Water spun out of compressed air at up to 20 bar collects in this vessel, which must show its level and hold 30 cm³ below a 31 mm baffle. Its carrier's conical seat narrows from 45 mm, the datum height, to 41 mm over 2.6 mm; further down the carrier has 6.1 mm keyways front and rear, cut to 21.4 mm from the axis, and two pawls 5.5 mm wide that end 28.3 mm down, 20.4 mm from the axis, with at least 44.6 mm of round room. Above, a 45 × 2.5 O-ring sits in a 49 mm groove centred 3.7 mm up in a 45.3 mm bore, under a ceiling at 7.4 mm; swirl vanes 34.5 mm across reach down inside to 0.6 mm below the datum, and the baffle ends 47.1 mm down. A drain stem closes the bottom: below its head it has two 8 × 1.5 O-rings on 8 mm roots within the first 8.5 mm, then an M10 × 1.5 thread from 10 mm, and a cap at 22.5 mm that must stop it after 4.5 mm of lift. 20,000 a year.

A visible level under pressure points to polycarbonate, moulded in a polished tool. The wall is 3.2 mm at 41 mm outside, so hoop stress at 20 bar is 2.0 × 17.3/3.2 = 10.8 MPa. A round floor avoids the bending of a flat one.

The 45 mm rim squeezes the O-ring by about 19%, and the cone under it passes the load to the carrier. Two keys stop it from turning; two barbs snap under the pawls. The straight wall runs 81 mm down, which leaves about 38 cm³ below the baffle.

The drain boss is 18 mm long, so the stem's cap meets it after 4.5 mm. Its upper 10 mm is a smooth 10.5 mm bore that squeezes the O-rings by 17 to 21%, as draft narrows it downward, with a lead-in at the top. The thread takes the lower 8 mm, on a pin that unscrews.

The model, in OpenSCAD:

```openscad
// Filter bowl.

$fn = 96;

DRAFT = 1;
DEEP_DRAFT = 0.55;
PLAY = 0.2;  // a side, between mouldings
BOWL_Z = -36.4;  // the datum, and the model's z = 0; all _Z levels count from the air ports' axis
BOWL_D = 41;
BOWL_WALL = 3.2;
FILTER_BOWL_L = 81;
// the bowl's rim and the cone under it
RIM_D = 45;
RIM_H = 6.4;
CONE_H = 2.6;
// the carrier's pawls, and the bowl's keys and barbs
PAWL_W = 5.5;
PAWL_R = 21.2;
PAWL_Z = -64.7;
FLOOR_Z = -132.5;
DRAIN_BOSS_L = 18;
DRAIN_THREAD = 10;
DRAIN_THREAD_L = 8;
DRAIN_SEAT = 10.5;
eps = 0.01;

function lean(length, angle = DEEP_DRAFT) = abs(length) * tan(angle);

function unit(v) = v / norm(v);

// The points of an arc of radius r that rounds the corner p between a and b.
function fillet(a, p, b, r, steps = 10) =
    let (
        u = unit(a - p),
        v = unit(b - p),
        half = acos(u * v) / 2,
        centre = p + unit(u + v) * r / sin(half),
        first = p + u * r / tan(half) - centre,
        last = p + v * r / tan(half) - centre,
        start = atan2(first[1], first[0]),
        end = atan2(last[1], last[0])
    )
    [for (i = [0:steps])
        let (t = start + (end - start) * i / steps)
        centre + r * [cos(t), sin(t)]];

// Extrudes an outline of (x, z) evenly to both sides of the XZ plane.
module prism(width, outline) {
    rotate([90, 0, 0])
        linear_extrude(height = width, center = true)
            polygon(outline);
}

// A round boss or hole along z, d across at its start and narrowing toward its end, below.
module peg(d, start, end, taper = 0) {
    translate([0, 0, end])
        cylinder(h = start - end, r1 = d / 2 - lean(end - start, taper), r2 = d / 2);
}

// Sits on a cone in the carrier, and its rim enters the O-ring above.
// Two keys keep it from turning; two barbs snap under the carrier's pawls.
module bowl(length) {
    r = BOWL_D / 2;
    rim = RIM_D / 2;
    barb = PAWL_Z - PLAY - BOWL_Z;
    ball = r - lean(length);
    inner = ball - BOWL_WALL;
    step = 360 / $fn;

    rotate_extrude()
        polygon(concat(
            [for (a = [-90:step:0]) [ball * cos(a), ball * sin(a) - length]],
            fillet([ball, -length], [r, -CONE_H], [rim, 0], 3),
            [[rim, 0], [rim - 0.05, RIM_H - 1.2], [rim - 0.6, RIM_H], [rim - 3, RIM_H],
             [r - BOWL_WALL, -1]],
            [for (a = [0:step:90]) [inner * cos(a), -inner * sin(a) - length]]
        ));

    for (a = [90, 270])
        rotate(a)
            translate([PAWL_R, 0, 0]) {
                prism(PAWL_W, [[-2, 0], [0, 0], [-0.1, -10], [-2, -15]]);
                prism(PAWL_W, [[-2, barb], [0, barb], [-0.05, barb - 1], [-2, barb - 7]]);
            }
}

floor_z = FLOOR_Z - BOWL_Z;
drain_end = floor_z - DRAIN_BOSS_L;

difference() {
    union() {
        bowl(FILTER_BOWL_L);
        peg(17, floor_z, drain_end, DRAFT);
    }
    peg(DRAIN_THREAD, floor_z + eps, drain_end - eps);
    peg(DRAIN_SEAT + 2 * lean(eps), floor_z + eps, drain_end + DRAIN_THREAD_L, DEEP_DRAFT);
    peg(DRAIN_SEAT + 0.8 + 2 * lean(eps, 30), floor_z + eps, floor_z - 1, 30);  // leads the O-rings in
}
```
